This shaft carries all the turning parts of a 1,500 rpm alternator. A ball bearing holds its rear end, and steel discs on an engine's flywheel hold the front.

Seats, in mm forward of the bearing's rear face:

- bearing 6314, bore 70: 0 to 35
- exciter rotor, bore 85: 90 to 140
- rectifier disc, bore 92: 213 to 233
- pole core, bore 120: 425 to 825
- fan, bore 114: 1,085 to 1,135
- coupling hub, bore 110: 1,135 to 1,254
- coupling discs and washer, bore 100: 1,254 to 1,266

Fan, hub and discs go on from the front, the rest from the rear. Core and hub pass 1,910 N m and have keyways 32 and 28 mm wide; exciter and fan have 14 mm ones. The parts on the shaft weigh about 300 kg, and the air gap round the core is 2.5 mm. Cooling air flows past. We need 50 a year.

Stiffness matters more than torque here. At the hub, with the keyway taken off, 100 mm remains: 16 × 1,910 N m / (π × 0.1³) is only 10 MPa. Sag would eat into the air gap. Taken as 105 mm thick throughout, the shaft sags 3,000 × 1,240³ / (48 × 210,000 × 5.97 million) = 0.1 mm, which a 2.5 mm gap allows. C45 is therefore sufficient.

The diameters climb from the rear to a 132 mm collar and fall again to the front, so each part slides over smaller steps to its own seat. The collar stops the pole core.

Seats for exciter, core, fan and hub are 0.1 mm oversize, for parts put on hot, and have closed keyways. The rectifier's seat is 0.08 mm under, which leaves room for glue. A circlip groove of 67 mm holds the bearing.

All diameters are turned between centres in one set-up, so they run true to each other. The keyways are then milled. Plain end faces would give the lathe's centres nothing to bear in, so each has a centre hole of 6.3 mm, 12 mm deep and countersunk at 60° to 13.2 mm, which is drilled before turning.

CAD program (build123d, mm):

```python
"""Rotor shaft. x runs forward along its axis; the bearing's rear face lies at x = 55."""

import math
from build123d import *

BARREL_X = (95, 1050)
RING_T = 22
ADAPTOR_X = (BARREL_X[1] + RING_T, 1290)
SAE_DEPTH = 25.4
DISC_T = 1.5
DISCS = 4
DISC_BORE = 100
DISC_X = ADAPTOR_X[1] + SAE_DEPTH - DISCS * DISC_T
CORE_X, CORE_L = 480, 400
SHAFT_D, EXCITER_SEAT, CARRIER_SEAT, FAN_SEAT, HUB_SEAT = 120, 85, 92, 114, 110
EXCITER_X = 145
EXCITER_L = 50
RECTIFIER_X = 262
CARRIER_T = 20
DIODE_PLATE_T = 6
FAN_X = 1100
FAN_HUB_X = (40, 90)
HUB_X = FAN_X + FAN_HUB_X[1]
BEARING_X = 55
SEAT_FIT = 0.02
BEARING_BORE, BEARING_W = 70, 35  # 6314
CLIP_GROOVE, CLIP_W = 67, 2.65  # DIN 471
CORE_KEY, HUB_KEY, SEAT_KEY = (32, 180, 11), (28, 100, 10), (14, 36, 5.5)  # DIN 6885 A: width, length and depth in the shaft
SHRINK = 0.1
RUN = 0.08
CENTRE_D, CENTRE_MOUTH, CENTRE_DEPTH = 6.3, 13.2, 12  # centre holes for turning
PX = (1, 0, 0)
PY = (0, 1, 0)
PZ = (0, 0, 1)
BOTH = (-1, 1)
ACROSS = {"X": (Plane.YZ, Vector(PX)), "Y": (Plane.XZ, Vector(PY)), "Z": (Plane.XY, Vector(PZ))}
CUT = Mode.SUBTRACT


def polar(r, angle, centre=(0, 0)):
    return centre[0] + r * math.cos(math.radians(angle)), centre[1] + r * math.sin(math.radians(angle))


def bearing_of(a, b):
    return math.degrees(math.atan2(b[1] - a[1], b[0] - a[0]))


def rounded_edges(points, radii, closed):
    """Lines through the points, with an arc at each corner that has a radius."""
    corners = []
    for k, (p, r) in enumerate(zip(points, radii)):
        if not r:
            corners.append((p, None, p))
            continue
        a, b = (points[k - 1] - p).normalized(), (points[(k + 1) % len(points)] - p).normalized()
        half = math.acos(a.dot(b)) / 2
        corners.append((p + a * (r / math.tan(half)), p + (a + b).normalized() * (r / math.sin(half) - r), p + b * (r / math.tan(half))))
    edges = []
    for k, (start, middle, end) in enumerate(corners):
        if middle is not None:
            edges.append(Edge.make_three_point_arc(start, middle, end))
        after = corners[(k + 1) % len(corners)][0]
        if (closed or k + 1 < len(corners)) and (after - end).length > 1e-6:
            edges.append(Edge.make_line(end, after))
    return edges


def outline(*corners):
    """A closed outline through (u, v) or (u, v, corner radius)."""
    return Face(Wire(rounded_edges([Vector(*c[:2]) for c in corners], [c[2] if len(c) > 2 else 0 for c in corners], True)))


def disc(d, at=(0, 0), bore=0):
    plane = Plane((*at, 0))
    return Face(Wire.make_circle(d / 2, plane), [Wire.make_circle(bore / 2, plane)] if bore else [])


def wrap(*wheels):
    """The outline round wheels (centre, radius), taken anticlockwise; a negative radius is passed on its other side."""
    spans = []
    for (a, ra), (b, rb) in zip(wheels, wheels[1:] + wheels[:1]):
        spans.append(bearing_of(a, b) - math.degrees(math.acos(round((ra - rb) / math.dist(a, b), 12))))
    edges = []
    for k, (centre, r) in enumerate(wheels):
        sweep_angle = (spans[k] - spans[k - 1]) % 360 - 360 * (r < 0)
        edges.append(Edge.make_three_point_arc(*[polar(r, spans[k - 1] + sweep_angle * f, centre) for f in (0, 0.5, 1)]))
        to, r_to = wheels[(k + 1) % len(wheels)]
        ends = polar(r, spans[k], centre), polar(r_to, spans[k], to)
        if math.dist(*ends) > 1e-6:
            edges.append(Edge.make_line(*ends))
    return Face(Wire(edges))


def pad(axis, start, end, *faces, mode=Mode.ADD):
    """Extrudes outlines along an axis, from start to end."""
    plane, way = ACROSS[axis]
    extrude([face.moved(Location(way * start) * plane.location) for face in faces], amount=end - start, dir=way, mode=mode)


def pocket(axis, start, end, *faces):
    pad(axis, start, end, *faces, mode=CUT)


def turned(axis, *profile, at=(0, 0), mode=Mode.ADD):
    """Revolves a profile of (place along the axis, radius[, corner radius]) about a line through at."""
    plane, way = ACROSS[axis]
    origin = plane.from_local_coords(at)
    section = outline(*profile).moved(Plane(origin, x_dir=way, z_dir=way.cross(plane.x_dir)).location)
    revolve(section, Axis(origin, way), mode=mode)


def shaft(axis, start, *steps, lead=1, bore=0):
    """A shaft of (diameter, end) steps, with a lead-in on both ends and on each shoulder."""
    radii, places = [bore / 2, *(d / 2 for d, _ in steps), bore / 2], [start, *(end for _, end in steps)]
    profile = []
    for place, before, after in zip(places, radii, radii[1:]):
        edge = min(lead, abs(after - before) / 2)
        profile += [(place, before), (place, after - edge), (place + 2 * edge, after)] if after > before else [(place - 2 * edge, before), (place, before - edge), (place, after)]
    turned(axis, *profile)


def keyseat(key, x, d):
    """The closed keyway in the top of a shaft along x."""
    w, length, depth = key
    pocket("Z", d / 2 - depth, d, wrap(*[((x + s * (length - w) / 2, 0), w / 2) for s in BOTH]))


def centre_hole(end, way):
    """A centre hole of 60 degrees in the end face at end, drilled toward +x (1) or -x (-1)."""
    r, mouth = CENTRE_D / 2, CENTRE_MOUTH / 2
    cone = (mouth - r) / math.tan(math.radians(30))
    turned("X", (end, 0), (end, mouth), (end + way * cone, r), (end + way * CENTRE_DEPTH, r), (end + way * (CENTRE_DEPTH + 0.6 * r), 0), mode=CUT)


def middle(span):
    return (span[0] + span[1]) / 2


ROTOR_KEYS = {"exciter": (SEAT_KEY, EXCITER_X + EXCITER_L / 2, EXCITER_SEAT), "core": (CORE_KEY, CORE_X + CORE_L / 2, SHAFT_D), "fan": (SEAT_KEY, FAN_X + middle(FAN_HUB_X), FAN_SEAT), "hub": (HUB_KEY, HUB_X + 58, HUB_SEAT)}

with BuildPart() as part:
    shaft("X", BEARING_X - 9, (BEARING_BORE + SEAT_FIT, BEARING_X + BEARING_W), (EXCITER_SEAT - 3, EXCITER_X - 2), (EXCITER_SEAT + SHRINK, EXCITER_X + EXCITER_L), (CARRIER_SEAT - RUN, RECTIFIER_X + DIODE_PLATE_T + CARRIER_T),
          (SHAFT_D - 15, CORE_X - 60), (SHAFT_D - 2, CORE_X - 2), (SHAFT_D + SHRINK, CORE_X + CORE_L), (SHAFT_D + 12, CORE_X + CORE_L + 30), (SHAFT_D + 4, FAN_X + FAN_HUB_X[0]), (FAN_SEAT + SHRINK, HUB_X), (HUB_SEAT + SHRINK, DISC_X - 2), (DISC_BORE - 0.3, DISC_X + 11))
    pocket("X", BEARING_X - CLIP_W, BEARING_X, disc(SHAFT_D, bore=CLIP_GROOVE))
    for place in ROTOR_KEYS.values():
        keyseat(*place)
    centre_hole(BEARING_X - 9, 1)
    centre_hole(DISC_X + 11, -1)

result = part.part
```
